Background: in a hand-posed toy robot this link hangs from the shoulder ball, turns about its own length, and carries the elbow.

Datum: the shoulder's centre, measured down the arm.
- The ball's two halves close round the link. They have a 5.8 mm bore and a flat outer face at 9.3 mm.
- Inside, a pocket 9.1 mm across and 1.5 mm deep has its floor at 7.3 mm. It holds a 5.5 × 1.5 O-ring as the brake.
- Another piece turns inside the ball, up to 3.5 mm from the centre.
- Elbow: a 2 mm spring pin at 24 mm, in bosses 4.0 mm apart. The forearm's slot takes a link up to 7 mm wide, and its ends stop the bend at 0 and 90 degrees.
- Twist and elbow must each hold 3 mN m.
- Loads: 90 N pull; 0.34 N m in bending.
- 100,000 a year.

The O-ring can do two jobs here: brake the twist and take up the play. I put an 8.8 mm flange above it, with its underside at 6.1 mm. That leaves 1.2 mm for the 1.5 mm cord. The ring pushes the flange up and so draws the link's 7 mm shoulder against the ball's flat face. The flange dips into the pocket and closes it, so a hard pull can't squeeze the ring out.

Between flange and shoulder runs a 5.6 mm journal. Below it the arm is 7 mm round, down to an eye 3.8 mm wide. The eye's 1.96 mm hole grips the spring pin and brakes the elbow.

A bore of about 3 mm from the top cores the thick section. Sideways bending is worst in the 5.8 × 3.8 mm neck above the eye, 340 / 14 = 24 MPa; the pull gives about 5 MPa. Injection-moulded acetal bears both and slides well on the ABS ball.

CAD program (build123d, mm):

```python
"""Upper arm. An O-ring under its flange draws its shoulder against the flat of the ball."""

import math
from build123d import *

RIB_DRAFT = 0.6  # degrees, on the bore
GRIP = 0.04  # the eye's hole is so much smaller than the spring pin's nominal size; before it is pressed in, the pin is at least 0.3 larger than the hole
REACH = 70  # length of the bore's cutter, which runs out through the top
PIN_D = 2
EYE_R = 3.5
EYE_W = 3.8
TWIST_D, TWIST_FLANGE, TWIST_Z = 5.6, 8.8, (-4, -6.1, -9.3)
UPPER_ARM, UPPER_ARM_D = 24, 7
Y = Vector(0, 1, 0)
Z = Vector(0, 0, 1)


def slope(degrees):
    return math.tan(math.radians(degrees))


def block(x, y, z):
    """A box between the given (low, high) pairs."""
    (x0, x1), (y0, y1), (z0, z1) = sorted(x), sorted(y), sorted(z)
    return Solid.make_box(x1 - x0, y1 - y0, z1 - z0, Plane((x0, y0, z0)))


def rod(at, way, diameter, length, draft=0.0):
    """A round pin, boss or hole that starts at a point with that diameter, and widens along way by its draft."""
    plane = Plane(at, z_dir=way)
    if draft:
        return Solid.make_cone(diameter / 2, diameter / 2 + length * slope(draft), length, plane)
    return Solid.make_cylinder(diameter / 2, length, plane)


def turned(profile):
    """A (radius, height) polygon turned about z."""
    return Solid.revolve(Face(Wire.make_polygon([(r, 0, h) for r, h in profile])), 360, Axis.Z)


def upper_arm_bore():
    return rod((0, 0, 5.7 - UPPER_ARM), Z, 2.8, REACH, RIB_DRAFT)


top, under, neck = TWIST_Z
flange, journal, r = TWIST_FLANGE / 2, TWIST_D / 2, UPPER_ARM_D / 2
with BuildPart() as arm:
    add(turned([(0, top + 0.1), (flange, top), (flange, under + 0.03), (journal, under), (journal, neck), (r, neck - 0.02), (r, 4.6 - UPPER_ARM), (0, 4.2 - UPPER_ARM)]))
    add(rod((0, -EYE_W / 2, -UPPER_ARM), Y, 2 * EYE_R, EYE_W))
    add(block((0.6 - EYE_R, EYE_R - 0.6), (-EYE_W / 2, EYE_W / 2), (-UPPER_ARM, 5 - UPPER_ARM)))
    add([rod((0, -5, -UPPER_ARM), Y, PIN_D - GRIP, 10), upper_arm_bore()], mode=Mode.SUBTRACT)

result = arm.part
```
